Six motor leads of a drone plug in at the top of its front tower. Design the holder that keeps the six sockets upright and apart, so a technician can push plugs in from above with one hand.

Datum: centre of the rack's seat, at the tower's top face.

- Sockets: 5.2 mm diameter over their insulating shrink sleeves, 16 mm long, mouths level with the datum, each with a 2.3 mm tail soldered on beforehand. They cannot be threaded through a closed hole.
- Tower: a recess 33 x 11.4 mm, 3 mm deep, with shelves at both ends that start 14 mm from the centre. Below it is open.
- A metal block is then screwed over the tower. Its window is 29 mm wide, and the plugs come through it.

Allow 20 N of push or pull on a plug. The leads carry up to 48 A, so nothing conductive. Other cables pass ahead of the rack. 200 a year.

Six sockets in one row would be about 37 mm wide, more than the window. I set them in two staggered rows, two ahead and four behind, 5.6 mm apart, with the four at 6.4 mm pitch. That leaves about 1 mm of wall between seats, and the body is 26.6 x 11 mm.

Since the tails are already soldered, each seat is open at the side: a 5.4 mm channel for the socket, and below it a 1 mm floor with a 2.8 mm slit for the tail. The socket goes in sideways and is bonded. The floor takes the push of the plug.

A flange 32.6 mm wide and 3 mm thick rests on the shelves. The metal block overlaps it by 1.8 mm at each end, so pulling a plug cannot lift the rack and it needs no screws.

Nylon insulates, and powder printing makes the thin walls and side openings without a tool.

The part in CadQuery (millimetres):

```python
"""Socket rack. Holds the front motors' sockets in the tower's mouth; the metal block shuts its flange in.

Drawn where it stands in the drone: the brief's datum is at (0, -78, 74), z points up and -y ahead.
"""

import cadquery as cq

FRONT_Z = 86
FRONT_ARMS = {"front left": 1, "front right": -1}
BASE_LOW = -12
TOWER_TOP = FRONT_Z + BASE_LOW
MOTOR_SOCKET_L = 16
RACK_PITCH = 6.4
RACK_SEAT = 5.4
RACK_WALL = 1
RACK_SLIT = 2.8
FRONT_RACK_ROWS = (-75.2, -80.8)
RACK_FLANGE = (32.6, 3)
RACK_Y, RACK_DEPTH = sum(FRONT_RACK_ROWS) / 2, FRONT_RACK_ROWS[0] - FRONT_RACK_ROWS[1] + RACK_SEAT


def socket_seat():
    """The room for a motor's socket under its mouth, and the slit for its tail; both are open toward +x."""
    room, slit = (
        cq.Workplane("XY")
        .moveTo(RACK_SEAT, -width / 2)
        .lineTo(0, -width / 2)
        .threePointArc((-width / 2, 0), (0, width / 2))
        .lineTo(RACK_SEAT, width / 2)
        .close()
        .extrude(-depth)
        for width, depth in ((RACK_SEAT, MOTOR_SOCKET_L), (RACK_SLIT, MOTOR_SOCKET_L + RACK_WALL))
    )
    return room.union(slit)


def plug_places(arm):
    """The mouths of a motor's three sockets: z points to the plug, and x to the open side of the rack."""
    side, (back, front) = FRONT_ARMS[arm], FRONT_RACK_ROWS
    return [
        cq.Location((side * steps * RACK_PITCH, y, TOWER_TOP), (0, 0, turn))
        for steps, y, turn in ((1, front, -90), (1.5, back, 90), (0.5, back, 90))
    ]


top = cq.Workplane("XY", origin=(0, RACK_Y, TOWER_TOP))
rack = top.rect(3 * RACK_PITCH + RACK_SEAT + 2 * RACK_WALL, RACK_DEPTH).extrude(-(MOTOR_SOCKET_L + RACK_WALL))
rack = rack.union(top.rect(RACK_FLANGE[0], RACK_DEPTH).extrude(-RACK_FLANGE[1]))

seat = socket_seat().val()
for arm in FRONT_ARMS:
    for place in plug_places(arm):
        rack = rack.cut(cq.Workplane(obj=seat.moved(place)))

result = rack
```
